- Job: the swinging arm of a robot vacuum's right drive wheel. It carries the motor and half of the gearbox.
- Datum: hinge axis, as (y forward, z up); x outboard from the inner hinge eye.
- Hinge: 3 mm pin. Eyes end at x 0 and start again at x 29.8, radius 4.
- Motor: axis (-18, 6), face at x 29.5, can 27.7, pilot 8, two M2.5 screws 16 apart.
- Wheel bush: 9 outside, 4 long, at (-64.9, -13.4), x 28.1 to 32.1.
- Three 2 mm gear pins: (-27.66, 9.43), (-38.03, 2.45), (-51.66, -3.06). Gears start at x 32.6; the middle one runs on a face at x 33.8.
- Cover: meets at x 38, less 0.2 for each mm forward of y -25; 2.2 mm tapping screws at (-37.2, -10.8), (-38.8, 16.3), (-67.3, 2.9).
- Tyre: sweeps radius 36 round the bush, up to x 29.
- Wheel hub: hollow toward the arm, so bosses may reach into it. Round the bush it ends at x 26, inside a skirt of bore radius 6.8 that runs to x 28.8; from radius 8.2 to 29 it is open beyond x 22.
- Wheel down: the arm must stop on a rib face at y -20.5, x 29.3 to 33.5, z above 36.5. Estimated blow 170 N. There it also holds the drop switch's lever tip (x 32.2, z 34.5) at y -20.5.
- Wheel up: 22.5° higher, the top of the case rests on three housing ribs 1.4 wide, at y -60.5, -56.5 and -52.5, x 31.1 to 36.2. The wheel bears 15 N of the robot's weight.
- Household dust; 100,000 a year.

One piece has to hold hinge, motor, pins and bush in line, so I mould it in ABS, drafted along the shafts, and drill the long hinge bore to 3.1.

- **Motor:** it seats on 2.5 of wall, and a cradle 1.6 thick there, thinning to 1.0 at its inner end, runs under the can to the hinge.
- **Hinge:** a barrel 29.4 long, 6.9 across at the seat and 6.3 at its inner end, fills the gap between the eyes with 0.2 at each end. A web of radius 15.2 ties the motor seat to the barrel's root and stays 0.3 off the outer eye.
- **Stop:** a finger 4 thick rises to z 39.6 and presses the switch's lever too. At its root it is about 10 deep: 170 × 9.5 × 6 / (4 × 10²) = 24 MPa, against about 42 MPa for ABS.
- **Fits:** pin holes are 1.98 and the bush seat is 8.94, both for pressing. Screw holes start at 1.8.
- **Tyre:** the motor seat is cut back to radius 36.9 round the wheel's axis.

A stepped lip at the seam keeps hair out.

The part in CadQuery (millimetres):

```python
"""Right gear case."""

import cadquery as cq
from math import acos, asin, atan2, cos, degrees, dist, radians, sin, sqrt, tan


def polar(centre, radius, angle):
    return centre[0] + radius * cos(radians(angle)), centre[1] + radius * sin(radians(angle))


def bearing(start, end):
    return degrees(atan2(end[1] - start[1], end[0] - start[0]))


WALL = 1.5
DRAFT = 0.6
LEAD_IN = 0.3
HINGE, MOTOR, AXLE = (0, 0), (-18, 6), (-64.9, -13.4)
STAGES = (0.5, 12, 29), (0.5, 14, 36), (0.7, 10, 32), (0.8, 10, 32)
CENTRES = [module * (small + large) / 2 for module, small, large in STAGES]
PIN_3 = polar(AXLE, CENTRES[3], 38)
PIN_2 = polar(PIN_3, CENTRES[2], 22)
SPAN = dist(PIN_2, MOTOR)
PIN_1 = polar(MOTOR, CENTRES[0], bearing(MOTOR, PIN_2) - degrees(acos((CENTRES[0] ** 2 + SPAN**2 - CENTRES[1] ** 2) / (2 * CENTRES[0] * SPAN))))
TRAIN = MOTOR, PIN_1, PIN_2, PIN_3, AXLE
GEAR_FLOOR = 32.6
END_PLAY = 0.2
GEAR_LEVELS = (3.6, 6.2), (3.2, 11.8), (7.3, 12.1)  # step and length of each compound gear
HUB_SINKS = 0.4, 1.2, 1.6  # each wheel's thrust face lies below its rim, so that the pin's boss reaches into it
GEAR_ENDS = [(GEAR_FLOOR + sink * (n == 1), GEAR_FLOOR + length - sink * (n != 1)) for n, ((_, length), sink) in enumerate(zip(GEAR_LEVELS, HUB_SINKS))]
PIN_D = 2
PIN_FEET = (30.4, 30.9, 29.2)
PIN_BOSS = 2.2
PRESS = 0.06
PIN_PRESS = 0.02
AXLE_DS = (6, 4)
BUSH_DS = (9, 7)
BUSH_XS = (28.1, 43)
BUSH_BOSSES = (5.9, 4.6)
BUSH_LEAD_IN = 0.4
WHEEL_D = 72
MOTOR_FACE = 29.5
PILOT_D = 8
MOTOR_SCREW_R = 8
MOTOR_TURN = 80
CASE_BACK, SEAM, COVER_FACE, RIM, CASE_DRAFT, LIP = 30.5, 38, 47.2, 1.8, 1, 1
SEAM_KINK, SEAM_SLOPE = -25, 0.2
MOTOR_ROUND, AXLE_ROUND, LOBE, LOBE_R = 15.7, 15.8, (-39, -9.2), 6.3
CASE_SCREWS = [(-37.2, -10.8), (-38.8, 16.3), (-67.3, 2.9)]
SCREW_LOBE = 3.9
SCREW_BOSS = 2.3
CROWN = (-26.9, 11.8)
CROWN_R = 11
BARREL_R, BARREL_START, BARREL_END, BARREL_BORE = 3.45, 0.2, 29.6, 3.1
CRADLE_IN, CRADLE_OUT = 13.9, 15.5
CRADLE_LAND, CRADLE_RIB = -1.3, (-4.4, -2.6)
SEAT_WEB_R, KNUCKLE_ROOM = 15.2, 0.3  # the motor seat's web toward the hinge, and its gap round the outer knuckle
FINGER_Y, FINGER_TIP, FINGER_WEB, FINGER_DEPTH, FINGER_KNEE, FINGER_FILLET = -20.5, 39.6, 4, 5, 28.5, 8
FINGER_ROOTS, FINGER_BELLY = ((-32, 15), (-8, 8)), (-10, 27)
FRONT = 6.2
BOX_TOP = 34.3
ARCH_R = WHEEL_D / 2 + 0.9
KNUCKLE_R = 4
BELOW, FAR = -8, 130  # where cuts end: in z, below the cradle's inner end; in y, behind the whole part


def side(x):
    return cq.Workplane("YZ", origin=(x, 0, 0))


def polygon(plane, corners, bows=None):
    """A closed outline. bows: {n: a point on the arc that follows corner n}"""
    outline = plane.moveTo(*corners[0])
    for n, end in enumerate(corners[1:] + corners[:1]):
        if bows and n in bows:
            outline = outline.threePointArc(bows[n], end)
        else:
            outline = outline.lineTo(*end)
    return outline.close()


def between(u0, u1, v0, v1, end=SEAM):
    """A block from x = 0 to end."""
    return cq.Workplane(origin=(0, u0, v0)).box(end, u1 - u0, v1 - v0, centered=False)


def rod(centre, radius, start, end):
    return side(start).moveTo(*centre).circle(radius).extrude(end - start)


def inset(corners, wall):
    """Anticlockwise corners, moved so that every side lies a wall further in."""
    moved = []
    for before, corner, after in zip(corners[-1:] + corners[:-1], corners, corners[1:] + corners[:1]):
        a, b = radians(bearing(before, corner)), radians(bearing(corner, after))
        step = wall / (1 + cos(b - a))
        moved.append((corner[0] - step * (sin(a) + sin(b)), corner[1] + step * (cos(a) + cos(b))))
    return moved


def straight(*corners):
    """A straight-sided outline for drafted."""
    return lambda wall: (inset(list(corners), wall), {})


def belt(rounds, wall=0):
    """The outline that runs anticlockwise over (centre, radius) rounds, less a wall; a negative radius is a hollow."""
    rounds = [(centre, radius - wall) for centre, radius in rounds]
    ways = [bearing(a, b) - degrees(asin((rb - ra) / dist(a, b))) - 90 for (a, ra), (b, rb) in zip(rounds, rounds[1:] + rounds[:1])]
    corners, bows = [], {}
    for n, (centre, radius) in enumerate(rounds):
        sweep = (ways[n] - ways[n - 1]) % 360 - (360 if radius < 0 else 0)
        bows[2 * n] = polar(centre, radius, ways[n - 1] + sweep / 2)
        corners += [polar(centre, radius, ways[n - 1]), polar(centre, radius, ways[n])]
    return corners, bows


def drafted(outline, start, end, angle=DRAFT, neutral=0):
    """An outline, given as a function of its inset, carried along x from start to end. It has its drawn size at neutral, and narrows by angle along x."""
    wires = [polygon(side(x), *outline((x - neutral) * tan(radians(angle)))).val() for x in (start, end)]
    return cq.Workplane(obj=cq.Solid.makeLoft(wires, True))


def cone(centre, radius, start, end, angle, neutral):
    """A drafted disc."""
    r0, r1 = [radius - (x - neutral) * tan(radians(angle)) for x in (start, end)]
    return cq.Workplane(obj=cq.Solid.makeCone(r0, r1, end - start, cq.Vector(start, *centre), cq.Vector(1, 0, 0)))


CASE_ROUNDS = [
    ((-7.4, -2.2), 2.5), ((-16, 19.5), 2.5), (CROWN, CROWN_R), (CASE_SCREWS[1], SCREW_LOBE), (CASE_SCREWS[2], SCREW_LOBE), (AXLE, AXLE_ROUND),
    ((-43, -18.4), -2), (LOBE, LOBE_R), ((-30.6, -9.1), -1.2), (MOTOR, MOTOR_ROUND),
]  # fmt: skip


def case_block(wall, start, end):
    """The case's outline less a wall. It has its drawn size at the seam, and widens along x."""
    return drafted(lambda more: belt(CASE_ROUNDS, wall + more), start, end, -CASE_DRAFT, SEAM)


def behind_seam(more=0):
    """All on the wheel's side of the seam, which slants in toward the nose."""
    x = SEAM + more
    corners = [(-20, 20), (x + SEAM_SLOPE * (SEAM_KINK - 20), 20), (x, SEAM_KINK), (x, -FAR), (-20, -FAR)]
    return polygon(cq.Workplane("XY"), corners).extrude(60, both=True)


def sector(start, end):
    """A length of the motor's cradle, between two angles."""
    ring = cone(MOTOR, CRADLE_OUT, BARREL_START, BARREL_END, -DRAFT, BARREL_END).cut(
        cone(MOTOR, CRADLE_IN, BARREL_START, BARREL_END, DRAFT, BARREL_END)
    )
    wedge = straight(MOTOR, polar(MOTOR, 40, start), polar(MOTOR, 40, end))
    return ring.intersect(drafted(wedge, BARREL_START, BARREL_END, -DRAFT, BARREL_END))


def bore(centre, diameter, mouth, floor, lead=LEAD_IN, angle=0):
    """A hole along x, with a lead-in at its mouth; with an angle it narrows from there."""
    way, r = (1 if floor > mouth else -1), diameter / 2
    narrow = r - abs(floor - mouth) * tan(radians(angle))
    return (
        cq.Workplane("XY", origin=(0, *centre))
        .polyline([(mouth, 0), (mouth, r + lead), (mouth + way * lead, r), (floor, narrow), (floor, 0)])
        .close()
        .revolve(360, (0, 0), (1, 0))
    )


def finger_outline(wall):
    (rear, heel), toe = FINGER_ROOTS
    slope, tip_r = 35, 1
    front = FINGER_Y + FINGER_DEPTH, FINGER_TIP
    arc = cq.Edge.makeThreePointArc(cq.Vector(*toe), cq.Vector(*FINGER_BELLY), cq.Vector(*front))
    belly, belly_r = arc.arcCenter().toTuple()[:2], arc.radius()
    # Centres of the rounded tip and of the knee's fillet
    tip_z = FINGER_TIP - tip_r
    tip = belly[0] + sqrt((belly_r - tip_r) ** 2 - (tip_z - belly[1]) ** 2), tip_z
    knee = FINGER_Y - FINGER_FILLET, FINGER_KNEE + FINGER_FILLET * (1 / cos(radians(slope)) - tan(radians(slope)))
    ramp = rear, FINGER_KNEE - (FINGER_Y - rear) * tan(radians(slope))
    sharp = inset([(rear, heel), toe, front, (FINGER_Y, FINGER_TIP), (FINGER_Y, FINGER_KNEE), ramp], wall)
    # The belly's arc runs from the underside, where it meets the toe, to the rounded tip
    under = bearing((rear, heel), toe)
    height = (belly[1] - toe[1]) * cos(radians(under)) - (belly[0] - toe[0]) * sin(radians(under))
    root = under - 90 + degrees(acos((height - wall) / (belly_r - wall)))
    lean = bearing(belly, tip)
    corners = [
        sharp[0],
        polar(belly, belly_r - wall, root),
        polar(belly, belly_r - wall, lean),
        polar(tip, tip_r - wall, 90),
        sharp[3],
        polar(knee, FINGER_FILLET + wall, 0),
        polar(knee, FINGER_FILLET + wall, slope - 90),
        sharp[5],
    ]
    bows = {
        1: polar(belly, belly_r - wall, (root + lean) / 2),
        2: polar(tip, tip_r - wall, (lean + 90) / 2),
        5: polar(knee, FINGER_FILLET + wall, (slope - 90) / 2),
    }
    return corners, bows


floor, outward = CASE_BACK + WALL, bearing(MOTOR, HINGE)

# Shell
case = case_block(0, CASE_BACK, SEAM).faces("<X").edges().fillet(0.4)

# Behind the finger and the gusset the wall is drafted the other way
nose_room = between(FINGER_Y - 0.5, 0, -1.3, BOX_TOP, COVER_FACE).union(
    between(FINGER_ROOTS[0][0] - 0.5, 0, FINGER_ROOTS[0][1] - 0.5, BOX_TOP, COVER_FACE)
)
nose = case_block(0, SEAM, 2 * SEAM - MOTOR_FACE).mirror("YZ", (SEAM, 0, 0)).intersect(nose_room)
case = case.cut(nose_room).union(nose)

# The finger that works the switch and meets the lower stop stands in line with the floor, on a wide, blended root
case = case.union(drafted(finger_outline, MOTOR_FACE, MOTOR_FACE + FINGER_WEB, neutral=MOTOR_FACE))
case = case.intersect(behind_seam())
lip = polygon(side(floor), *belt(CASE_ROUNDS, RIM / 2 + 0.1)).extrude(SEAM - floor + 2).intersect(behind_seam(LIP))
case = case.union(lip)

# Motor seat, cradle and hinge barrel
motor_seat = (
    case_block(0.05, MOTOR_FACE, floor)
    .intersect(cone(MOTOR, MOTOR_ROUND + 0.4, MOTOR_FACE, floor, -CASE_DRAFT, floor))
    .cut(cone(AXLE, ARCH_R, MOTOR_FACE, floor, CASE_DRAFT, MOTOR_FACE))
)
case = case.union(motor_seat)

neck = straight(*[polar(MOTOR, r, outward + a) for r, a in ((14.5, -8), (18, -8), (18, 7), (14.5, 7))])
rib_start, rib_end = CRADLE_RIB[0] - 0.6, CRADLE_RIB[1]  # rooted within the cradle's wall
rib = straight((rib_start, CRADLE_LAND), (rib_end, CRADLE_LAND), (rib_end, 0.5), (rib_start, 0.5))
land_end = CRADLE_RIB[0] + 0.4
land = straight((-7, BELOW), (land_end, BELOW), (land_end, CRADLE_LAND), (-7, CRADLE_LAND))
cradle = (
    sector(230, 360 + outward + 8)
    .union(cone(HINGE, BARREL_R, BARREL_START, BARREL_END, -DRAFT, BARREL_END))
    .union(drafted(neck, BARREL_START, BARREL_END, -DRAFT, BARREL_END))
    .union(drafted(rib, BARREL_START, BARREL_END, -DRAFT, BARREL_END))
    .union(sector(90, 177))
    .cut(polygon(cq.Workplane("XY"), [(-1, -6.3), (6.2, -6.4), (16.5, -35), (-1, -35)], {1: (11.6, -17)}).extrude(30, both=True))
    .cut(drafted(land, -1, 6.1, DRAFT, BARREL_START))
)
case = case.union(cradle)

gusset = (  # ties the barrel to the seat
    drafted(
        lambda wall: belt([(HINGE, BARREL_R - 0.1), (MOTOR, CRADLE_OUT - 0.1)], wall),
        BARREL_END - 2.4, BARREL_END, -CASE_DRAFT, BARREL_END,
    )
    .intersect(between(MOTOR[0] - 1, FRONT, 1, BOX_TOP))
    .cut(cone(MOTOR, CRADLE_IN + 0.1, BARREL_END - 3, SEAM, CASE_DRAFT, BARREL_END))
)
case = case.union(gusset)

web = (  # carries the seat on to the gusset and the barrel's root
    cone(MOTOR, SEAT_WEB_R, MOTOR_FACE, floor, CASE_DRAFT, MOTOR_FACE)
    .intersect(between(MOTOR[0], FRONT, CRADLE_LAND, BOX_TOP))
    .cut(cone(HINGE, KNUCKLE_R + KNUCKLE_ROOM, MOTOR_FACE, floor, -CASE_DRAFT, MOTOR_FACE))
)
case = case.union(web)

case_room = case_block(RIM, floor, SEAM + 3)
case = case.cut(case_room)

# Bosses for the pins, the bush and the screws
for centre, foot in zip((PIN_2, PIN_3), PIN_FEET[1:]):
    case = case.union(cone(centre, PIN_BOSS, foot - 1, floor, -CASE_DRAFT, CASE_BACK))
for centre, foot, (start, _) in zip(TRAIN[1:4], PIN_FEET, GEAR_ENDS):
    case = case.union(rod(centre, PIN_BOSS, floor, start - END_PLAY))
    case = case.cut(bore(centre, PIN_D - PIN_PRESS, start - END_PLAY, foot, 0.2))
case = case.union(cone(AXLE, BUSH_BOSSES[0], BUSH_XS[0] - 1.2, floor, -CASE_DRAFT, CASE_BACK))
case = case.cut(bore(AXLE, BUSH_DS[0] - PRESS, floor, BUSH_XS[0], BUSH_LEAD_IN))
case = case.cut(rod(AXLE, AXLE_DS[0] / 2 + 0.3, 0, floor))
for centre in CASE_SCREWS:
    case = case.union(cone(centre, SCREW_BOSS, floor, SEAM, CASE_DRAFT, SEAM))
    case = case.cut(bore(centre, 1.8, SEAM, floor - 0.8, angle=DRAFT))

# The motor's pilot and screws, and the hinge bore
case = case.cut(bore(MOTOR, PILOT_D + 0.15, MOTOR_FACE, floor))
for angle in (MOTOR_TURN, MOTOR_TURN + 180):
    case = case.cut(rod(polar(MOTOR, MOTOR_SCREW_R, angle), 1.45, MOTOR_FACE, floor))
for mouth in (BARREL_START, BARREL_END):
    case = case.cut(bore(HINGE, BARREL_BORE, mouth, (BARREL_START + BARREL_END) / 2))

result = case
```
